A palletizing robot turns on a hollow gear unit, and its cables rise through the middle. We need the fixed guard between the cables and the turning parts.

Heights are from the recessed face of the base on which the gear unit stands.
- The base has a 98 mm bore, 40 mm deep below that face. The guard stands in it and must not turn.
- The gear unit and its case surround the guard with a bore of 104 mm, up to 255 mm. Most of this turns.
- A rubber shaft seal for a 100 mm shaft turns on the guard between 255 and 267 mm and keeps grease out of the cables. Its lip runs at 258 mm. It is pushed on from above, when the guard is in place.
- A turning cable grip surrounds the guard's top from 267 mm with a bore of 104 mm. At 273 mm its rubber closes in on the cables. It must not touch the guard.
- The cable bundle is 80 mm across and twists 180° each way.
- The seal, the grip and the case turn at 80°/s at most. The gear unit's hollow input, round the guard from 35 to 227 mm, turns at up to about 630 rpm. There is no load but the seal's drag.
- 60 a year.

The guard has to fit between an 80 mm bundle and a 104 mm turning bore, and the seal fixes its outside at 100 mm. That leaves 2 mm of air to the gear unit. A 90 mm bore gives the cables 5 mm all round and leaves a 5 mm wall.

It is turned from mild steel tube, which wastes little metal and gives the seal a round, concentric track. The seal's lip moves at only 0.07 m/s, so I leave the track unhardened.

The lower 25 mm is turned to 98.05 mm and pressed into the base. The 0.05 mm of interference resists the seal's drag without screws, for which there is no room. The wall there is still 4 mm.

The top ends at 270 mm. The seal's lip thus runs on full metal, with 3 mm left below the grip's rubber and at least 3 mm all round inside its ring. The inside edges at both ends are broken by 0.5 mm, to spare the cable jackets.

For the seal's lip, such an edge on the outside would be too little. When free, the lip is 1 to 2 mm smaller than its shaft, and the guard's end would still be 99 mm across, so the lip could catch on it and tear or fold under. The outside of the top therefore has a lead-in, from 94.5 mm at the end to 100 mm, at 30° to the axis and without a burr. This is 4.8 mm long and ends at 265 mm, well above the lip.

The part in OpenSCAD (millimetres):

```openscad
// Cable sleeve. z points up from the underside of the base's feet; the brief's heights start at J1_FLOOR, z = 165.

$fn = 180;

J1_FLOOR = 165;
SLEEVE_D = 100;
SLEEVE_SEAT = 98;
SLEEVE_LOW = 140;
SLEEVE_HIGH = 435;
SLEEVE_TIP = 94.5;  // the lead-in for the seal's lip, free of burrs: its diameter at the end
SLEEVE_TAPER = 30;  // and its angle to the axis
SLEEVE_BORE = 90;
EDGE = 0.5;  // chamfers on the square outside corners, but for the sleeve's shoulder

TRACK_TOP = SLEEVE_HIGH - (SLEEVE_D - SLEEVE_TIP) / 2 / tan(SLEEVE_TAPER);  // where the lead-in ends

module cable_sleeve() {
    seat = (SLEEVE_SEAT + 0.05) / 2;
    bore = SLEEVE_BORE / 2;
    rotate_extrude()
        polygon([
            [bore + EDGE, SLEEVE_LOW],
            [seat - EDGE, SLEEVE_LOW],
            [seat, SLEEVE_LOW + EDGE],
            [seat, J1_FLOOR],
            [SLEEVE_D / 2, J1_FLOOR],
            [SLEEVE_D / 2, TRACK_TOP],
            [SLEEVE_TIP / 2, SLEEVE_HIGH],
            [bore + EDGE, SLEEVE_HIGH],
            [bore, SLEEVE_HIGH - EDGE],
            [bore, SLEEVE_LOW + EDGE]
        ]);
}

cable_sleeve();
```
